Loose wires in a small robot must not touch the spinning magnet disc at a gearmotor's rear end, and this cap keeps them off. Counted back along the axle from the gearbox's face, the motor's can is 24.4 mm across and ends at 52 mm, a sensor board of the same width lies from 54.5 to 56.1 mm, and the 14 mm disc ends at 61 mm; a six-way socket, 13.9 mm wide, stands on the board's back from 7.8 to 12.3 mm above the axle, ends at 62.1 mm and takes its plug from behind, after the cap is on. The gap between can and board holds a 7 mm boss on the axle and the ends of the socket's pins, which lie up to 11.1 mm from the axle. The floor is 13 mm below the axle, a second motor is mirrored in an upright plane that crosses the axle at 71.5 mm and 60 degrees, on either hand, and the cap has to go on from above, by hand, in a dry interior, 150 times a year.

A hood that snaps over the can needs no screws and no change to a bought motor. I print it in PA12 powder: it is tough enough for a snap, and 150 a year don't justify a mould.

The clip is 6 mm long and reaches 3.5 mm below the axle. There the can is 0.5 mm narrower on each side, so the arms spring by that much and then hold. Slits of 1.3 mm part them from the hood, except for a 10 mm neck on top; without the slits the stiff hood would stop them from opening.

A rib 1.9 mm thick drops into the 2.5 mm gap between can and board and fixes the cap along the axle. A 14.5 mm window fits round the socket with 0.3 mm each side, which stops the cap from turning.

Walls are 1.2 mm thick, with 1.5 mm of air behind the disc. Both rear corners are cut off, since square ones would meet the mirrored motor's cap. The underside is open, 1 mm above the floor.

The part in build123d (millimetres):

```python
"""Encoder cap. z = 0 lies in the gearbox's face, the motor runs toward -z, and y points up. The hood is open toward the floor and has a window for the socket at the top and rear; its rib locates it, and the socket clocks it."""

import math
from build123d import *

GEARBOX_L = 21
CAN_D = 24.4
CAN_L = 31
MOTOR_BOSS_H = 2.5
ENCODER_Z = -(GEARBOX_L + CAN_L + MOTOR_BOSS_H)
MAGNET_END = ENCODER_Z - 6.5
CAP_WALL, CAP_PLAY, CAP_END_GAP, CAP_LOW, CAP_TAPER = 1.2, 0.3, 1.5, 12, (5, 3.7)  # the taper clears the other side's cap
CAP_RIB_R, CAP_RIB_GAP, CAP_WINDOW, CAP_SILL = 11.5, 18, 14.5, 7.5  # a rib between can and board; a window for the socket
CLIP_L, CLIP_SLIT, CLIP_NECK, CLIP_BARB, CLIP_GRIP = 6, 1, 10, 0.5, 0.02
BOARD_T = 1.6
DOWN = (Align.CENTER, Align.CENTER, Align.MAX)


def arch(radius, low):
    """Round above the axle, with upright sides down to so far below it."""
    with BuildSketch() as section:
        Circle(radius)
        split(bisect_by=Plane.XZ, keep=Keep.BOTTOM)
        Rectangle(2 * radius, low, align=(Align.CENTER, Align.MAX))
    return section.sketch


def cap_hood(wall, front):
    """The cap's solid shape, or without a wall the room in it."""
    half, back = CAN_D / 2 + CAP_PLAY + wall, MAGNET_END - CAP_END_GAP - wall
    with BuildPart() as shape:
        with BuildSketch(Plane.XZ):
            side = [(half, front), (half, back + CAP_TAPER[0] + wall / 2), (half - CAP_TAPER[1], back)]
            Polygon(*[(-x, z) for x, z in side], *reversed(side), align=None)
        extrude(amount=CAN_D, both=True)
        extrude(arch(half, CAP_LOW), amount=-back, dir=(0, 0, -1), mode=Mode.INTERSECT)
    return shape.part


can_end, outside = -GEARBOX_L - CAN_L, CAN_D / 2 + CAP_PLAY + CAP_WALL
with BuildPart() as cap:
    with BuildSketch(Plane.XY.offset(can_end + CLIP_SLIT + CLIP_L)):
        Circle(outside)
        Circle(CAN_D / 2 - CLIP_GRIP, mode=Mode.SUBTRACT)
        with Locations((0, -math.sqrt(CLIP_BARB * (CAN_D - CLIP_BARB)))):
            Rectangle(2 * CAN_D, CAN_D, align=(Align.CENTER, Align.MAX), mode=Mode.SUBTRACT)
    extrude(amount=-CLIP_L - CLIP_SLIT - CAP_PLAY)
    with Locations((0, 0, can_end + CLIP_SLIT)), GridLocations(CLIP_NECK + CAN_D, 0, 2, 1):  # slits free the clip's arms
        Box(CAN_D, 2 * CAN_D, CLIP_SLIT + CAP_PLAY, align=DOWN, mode=Mode.SUBTRACT)
    add(cap_hood(CAP_WALL, can_end - CAP_PLAY))
    add(cap_hood(0, ENCODER_Z + CAP_PLAY), mode=Mode.SUBTRACT)
    with BuildSketch(Plane.XY.offset(can_end)):
        add(arch(CAP_RIB_R, CAP_LOW))
        Rectangle(CAP_RIB_GAP, 2 * CAN_D, mode=Mode.INTERSECT)
    extrude(amount=-MOTOR_BOSS_H, mode=Mode.SUBTRACT)
    with Locations((0, CAP_SILL, ENCODER_Z - BOARD_T + CAP_PLAY)):
        Box(CAP_WINDOW, CAN_D, CAN_D, align=(Align.CENTER, Align.MIN, Align.MAX), mode=Mode.SUBTRACT)

result = cap.part
```
